Design the driving gear for a robot's neck. It is carried by a hobby servo and turns a shaft 40 mm away at the same speed.

The mating gear is acetal, with 40 teeth of module 1, 20° pressure angle and a 12 mm face. Its teeth are thinned by 0.1 mm. The servo's round horn is 20 mm across and 2.5 mm thick, with four M3 threads on a 14 mm circle. It is held by a central screw with a 5.7 mm head, which goes in after the gear is on the horn.

The servo stalls at 1.75 N m. Until its four mounting screws are tightened, it can shift 0.25 mm toward the shaft or away from it. Two of these screws lie behind the driving gear. The neck swings back and forth through 90° all day, close to guests, so it should run quietly and needs no lubrication. The yearly need is 60.

Equal speed at 40 mm centres fixes 40 teeth of module 1. What remains is the material, the play and the seat.

At stall the teeth carry 1.75 / 0.020 = 88 N. Over a 12 mm face, with a form factor of 0.39, that is about 19 MPa at the root. Acetal bears this for short stalls, but plain acetal running dry on acetal wears and tends to squeak. This gear is therefore cut from PTFE-filled acetal, which runs quietly and dry on the plain one. It is weaker, but still yields only at about 50 MPa. The blank is turned and then hobbed, which needs no mould.

The teeth are thinned by 0.1 mm for backlash, which makes 0.2 mm with the mating gear's. The flanks bind only when the centres are 0.2 / (2 × tan 20°) = 0.27 mm closer, but the tips meet the roots a little sooner, at 21 + 18.75 = 39.75 mm. The centres can thus come 0.25 mm closer, and the servo can be slid out by another 0.25 mm, so no teeth need fitting by hand. Slide the servo until the gears turn freely with a little play over the neck's whole swing, and tighten the two screws that are in reach. Then take the gear off to tighten the other two.

A recess of 20.05 mm, 3 mm deep, centres the gear on the horn, so the four screws only transmit torque. They pass through 3.4 mm holes and carry about 63 N each at stall. A 7 mm eye lets the horn's central screw go in last.

The part in CadQuery (millimetres):

```python
"""Servo gear."""

import math
import cadquery as cq

M3_CLEAR = 3.4
HORN_D = 20
HORN_PCD = 14
GEAR_M, GEAR_TEETH, GEAR_W, BACKLASH = 1, 40, 12, 0.1
HORN_SINK = 3
HORN_EYE = 7
GEAR_TIP = GEAR_M * (GEAR_TEETH + 2)
CENTRES = GEAR_M * GEAR_TEETH
SLIP = 0.05


def polar(r, degrees):
    return r * math.cos(math.radians(degrees)), r * math.sin(math.radians(degrees))


def gear_outline():
    """Involute teeth, 20 degrees."""
    pitch, root = CENTRES / 2, CENTRES / 2 - 1.25 * GEAR_M
    base = pitch * math.cos(math.radians(20))
    involute = lambda r: math.degrees(math.tan(math.acos(base / r)) - math.acos(base / r))
    half = lambda r: 90 / GEAR_TEETH - math.degrees(BACKLASH / 2 / pitch) + involute(pitch) - involute(max(r, base))
    radii = [root + (GEAR_TIP / 2 - root) * k / 4 for k in range(5)]
    outline = cq.Workplane("XY")
    for k in range(GEAR_TEETH):
        at = 360 * k / GEAR_TEETH
        rise, fall = [polar(r, at - half(r)) for r in radii], [polar(r, at + half(r)) for r in reversed(radii)]
        outline = (
            outline.spline(rise)
            .lineTo(*fall[0])
            .spline(fall)
            .lineTo(*polar(root, at + 360 / GEAR_TEETH - half(root)))
        )
    return outline.close()


gear = (
    gear_outline()
    .extrude(GEAR_W)
    .faces(">Z")
    .workplane(origin=(0, 0, GEAR_W))
    .cboreHole(HORN_EYE, HORN_D + SLIP, HORN_SINK)  # centres it on the horn
    .polarArray(HORN_PCD / 2, 0, 360, 4)
    .hole(M3_CLEAR)
)

result = gear
```
